One pinion a year takes a servo's torque to a pair of lifting bars. From the servo's face, its 25-tooth spline, 8 mm over the tips and 7.2 mm at the roots, stands between 2 and 8 mm. Two 10 × 19 × 5 mm bearings wait at 2 to 7 mm and 17 to 22 mm, and between them is a channel 23 mm wide. The mating gear has 40 teeth of module 1 and 20° pressure angle, lies at 8 to 16 mm, and has its axis 30 mm away. The torque is 4 N m when lifting and 6.8 N m at the servo's current limit, at low speed, in a closed hull. The servo's spline must not carry side load.

A centre distance of 30 mm against 40 teeth of module 1 leaves 20 teeth, 22 mm over the tips, which fits the 23 mm channel. At 6.8 N m the tooth force is 680 N. Over 8 mm of contact, with a form factor of 0.32, that is about 270 MPa at the root, so the pinion is hobbed from 420 stainless and hardened.

Journals on both sides of the teeth run in the two bearings and take the side load off the servo, because its spline has play in the pinion. They are ground after hardening. The teeth are 9 mm wide, half a millimetre more than the gear at each end, so small errors of position cost no contact.

The internal spline is broached 6 mm long from the end next to the servo. Beyond it the bore opens to 8.2 mm, which lets the broach pass. The internal spline measures 8.1 and 7.3 mm, 0.1 mm more in diameter than the servo's, and still clears the 8.2 mm bore. With the servo's own 8 and 7.2 mm it would have no play: it might not slide on, and it would tie the servo's shaft to the pinion, so that the two shared the side load. The play lets the pinion turn about 1.5° on the servo's spline, which is 0.8° at the bars and does a lift no harm. Collars of 12.5 mm touch only the bearings' inner rings, with 0.2 mm of end play.

CAD program (build123d, mm):

```python
"""Bar pinion."""

import math
from functools import cache
from build123d import *

Z = Vector(0, 0, 1)
LEAD = 0.5  # lead-in chamfer
END_PLAY = 0.2
BAR_BEARING = (10, 19, 5)
BAR_MODULE = 1
BAR_PINION_TEETH = 20
BAR_BACKLASH = 0.1
BAR_COLLAR_D = 12.5
BAR_SPLINE = (8, 7.2)  # the servo's spline: tip and root
BAR_SPLINE_PLAY = 0.1  # on the diameter: the pinion slides on, and leaves the servo no side load
BAR_SPLINE_END = 8
MOUNT = (37, 30, 17)
MOUNT_WALL = 7
SPLINE_TEETH = 25
MODULE = 0.6
GEAR_TEETH = 20
BACKLASH = 0.06


def outline(points):
    """A polygon; a third number rounds that corner, or chamfers it if negative."""
    with BuildSketch(mode=Mode.PRIVATE) as sketch:
        with BuildLine():
            Polyline([p[:2] for p in points], close=True)
        make_face()
        for x, y, size in (p for p in points if len(p) == 3):
            corner = sketch.vertices().sort_by_distance((x, y, 0))[0]
            fillet(corner, size) if size > 0 else chamfer(corner, -size)
    return sketch.sketch


def half_section(points):
    """The section of a round piece from (diameter, z) points, to be revolved about Z."""
    return Plane.XZ * outline([(p[0] / 2, *p[1:]) for p in points])


def polar(radius, angle):
    return radius * math.cos(math.radians(angle)), radius * math.sin(math.radians(angle))


def gear_outline(module=MODULE, teeth=GEAR_TEETH, backlash=BACKLASH):
    """Involute teeth of 20 degrees, the first one on +x."""
    pitch, alpha = module * teeth / 2, math.radians(20)
    base, tip, root = pitch * math.cos(alpha), pitch + module, pitch - 1.25 * module
    involute = lambda a: math.tan(a) - a
    half = lambda r: math.degrees((math.pi * module / 2 - backlash) / 2 / pitch + involute(alpha) - involute(math.acos(min(base / r, 1))))
    start = max(base, root + 0.25 * module)
    flank = [(r, half(r)) for r in (root, start, (start + pitch) / 2, pitch, (pitch + tip) / 2, tip)]
    tooth = [(r, -a) for r, a in flank] + flank[::-1]
    return outline([polar(r, a + 360 * k / teeth) for k in range(teeth) for r, a in tooth])


def spline_points(tip, root):
    """A 25-tooth servo spline."""
    return [polar((root if k % 2 else tip) / 2, 180 * k / SPLINE_TEETH) for k in range(2 * SPLINE_TEETH)]


BAR_SPLINE_POINTS = spline_points(*(d + BAR_SPLINE_PLAY for d in BAR_SPLINE))
BAR_JOURNAL_D = BAR_BEARING[0] - 0.015
MOUNT_BEARING_Z = MOUNT_WALL - BAR_BEARING[2]
BAR_PINION_TEETH_Z, BAR_PINION_SHOULDERS = (MOUNT_WALL + LEAD, MOUNT[2] - LEAD), (MOUNT_WALL, MOUNT[2] - END_PLAY)
BAR_PINION_ENDS, BAR_PINION_SPLINE, BAR_PINION_BORE = (MOUNT_BEARING_Z + LEAD, MOUNT[2] + BAR_BEARING[2] - LEAD), BAR_SPLINE_END + LEAD, 8.2


@cache
def bar_pinion_blank(stock=0):
    """The pinion as turned, with so much on the journals that are ground."""
    (first, last), (start, end), root = BAR_PINION_TEETH_Z, BAR_PINION_ENDS, BAR_SPLINE[1]
    tip, journal, (inner, outer) = BAR_MODULE * (BAR_PINION_TEETH + 2), BAR_JOURNAL_D + stock, BAR_PINION_SHOULDERS
    with BuildPart() as blank:
        revolve(half_section([(root, start), (journal, start, -0.3), (journal, inner), (BAR_COLLAR_D, inner), (BAR_COLLAR_D, first), (tip, first), (tip, last),
                              (BAR_COLLAR_D, last), (BAR_COLLAR_D, outer), (journal, outer), (journal, end, -0.3), (BAR_PINION_BORE, end),
                              (BAR_PINION_BORE, BAR_PINION_SPLINE), (root, BAR_PINION_SPLINE)]), Axis.Z)
    return blank.part


@cache
def make_bar_pinion():
    """Origin on the servo's face. It runs in two bearings of its own, so that the servo's spline bears torque alone."""
    first, last = BAR_PINION_TEETH_Z
    with BuildPart() as pinion:
        add(bar_pinion_blank())
        with BuildSketch(Plane.XY.offset(first)):
            Circle(BAR_MODULE * BAR_PINION_TEETH)
            add(gear_outline(BAR_MODULE, BAR_PINION_TEETH, BAR_BACKLASH), mode=Mode.SUBTRACT)
        extrude(amount=last - first, mode=Mode.SUBTRACT)
        extrude(outline(BAR_SPLINE_POINTS), BAR_PINION_SPLINE, dir=Z, mode=Mode.SUBTRACT)
    return pinion.part


result = make_bar_pinion()
```
